Cables run through a robot's elbow reducer, whose grease must not reach them, so a pipe is needed between the two; 1,200 a year. From the reducer's output face as zero, the pipe passes a 60 mm bore, then a gear of 62 mm bore that turns round it at up to 1,080 rpm, then a 60 × 75 × 8 lip seal at 121.5 to 129.5 mm that turns at 175°/s; it must end before 140 mm. On the output face an O-ring, 63 × 2, surrounds the bore, with four M5 threads on an 81 mm circle, inside a clear hole of 98 mm; nylon linings made to suit will be pressed into both ends and must leave 38 mm for the cables.

The seal needs a round, smooth steel surface, but rubs at only π × 0.06 × 175/360 = 0.09 m/s. Ground C45 will do without hardening, and hollow bar saves boring out the core.

The outside is 59.94 mm up to the cone at its end. That slides into the reducer, suits the seal and leaves 1 mm all round to the spinning gear. Reaching 132 mm from the output face, the pipe ends 2.5 mm past the seal. A plain 1 mm chamfer at 45° would start at 57.9 mm: pushed through the seal, it could cut or fold the lip and let grease out to the cables. A 60 mm lip seal needs a lead-in from about 56 mm, so the end has a cone from 56 mm at 30° to the axis, 3.4 mm long, with its edges rounded to a radius of 1 mm. With its rounding this begins at 128.3 mm, under the seal's back and clear of its lip, which faces the grease. The lining at this end must be pressed in only once the pipe is through the seal, as a collar wider than 56 mm would meet the lip before the cone does.

A 51 mm bore leaves a wall of 4.5 mm, and room for linings 4 mm thick round a 43 mm way.

The flange is 94 mm across and 6 thick. It covers the O-ring, takes the heads of four M5 screws and clears the 98 mm hole. Its holes are drilled in a jig.

The part in FreeCAD (millimetres):

```python
"""J3 cable pipe."""

import FreeCAD as App
import Part
from FreeCAD import Vector
import math

CLEARANCE = {5: 5.5}  # ISO 273
PILOT_PLAY = 0.06  # off the spigot's diameter


def polar(radius, angle):
    return radius * math.cos(math.radians(angle)), radius * math.sin(math.radians(angle))


def circle_of(count, d, start=0):
    return tuple(polar(d / 2, start + 360 * k / count) for k in range(count))


hollow = 60
PIPE_FLANGE = (34, 6)  # wider than the pipe by; thick
PIPE_BORE = 51
SEAL_LEAD = (56, 30, 1)  # the cone that opens the seal's lip: diameter at its tip, degrees to the axis, radius of its edges
J3_LEVEL = -157  # the J3 carrier's face
J3_MOTOR_LEVEL = -25
J3_PIPE = J3_MOTOR_LEVEL - J3_LEVEL

length = J3_PIPE
pipe_d = hollow - PILOT_PLAY
tip_d, lean, rounding = SEAL_LEAD
cone = (pipe_d - tip_d) / 2 / math.tan(math.radians(lean))
flange_r = (hollow + PIPE_FLANGE[0]) / 2
bore_r = PIPE_BORE / 2
start = -PIPE_FLANGE[1]
edge = 1

# The lining at the cone's end must go in only once the pipe is through the seal.
outer = [(flange_r - edge, start), (flange_r, start + edge), (flange_r, -edge), (flange_r - edge, 0),
         (pipe_d / 2, 0), (pipe_d / 2, length - cone), (tip_d / 2, length)]
inner = [(bore_r + edge, start), (bore_r, start + edge), (bore_r, length - edge), (bore_r + edge, length)]
corners = [Vector(r, 0, z) for r, z in outer + inner[::-1]]
profile = Part.Face(Part.makePolygon(corners + corners[:1]))
pipe = profile.revolve(Vector(0, 0, 0), Vector(0, 0, 1), 360)

cone_edges = [e for e in pipe.Edges if isinstance(e.Curve, Part.Circle)
              and e.Curve.Center.z > length - cone - 0.01 and e.Curve.Radius > tip_d / 2 - 0.01]
pipe = pipe.makeFillet(rounding, cone_edges)

holes = [Part.makeCylinder(CLEARANCE[5] / 2, PIPE_FLANGE[1], Vector(x, y, start))
         for x, y in circle_of(4, hollow + 21, 45)]
pipe = pipe.cut(holes)

result = pipe
Part.show(result)
```
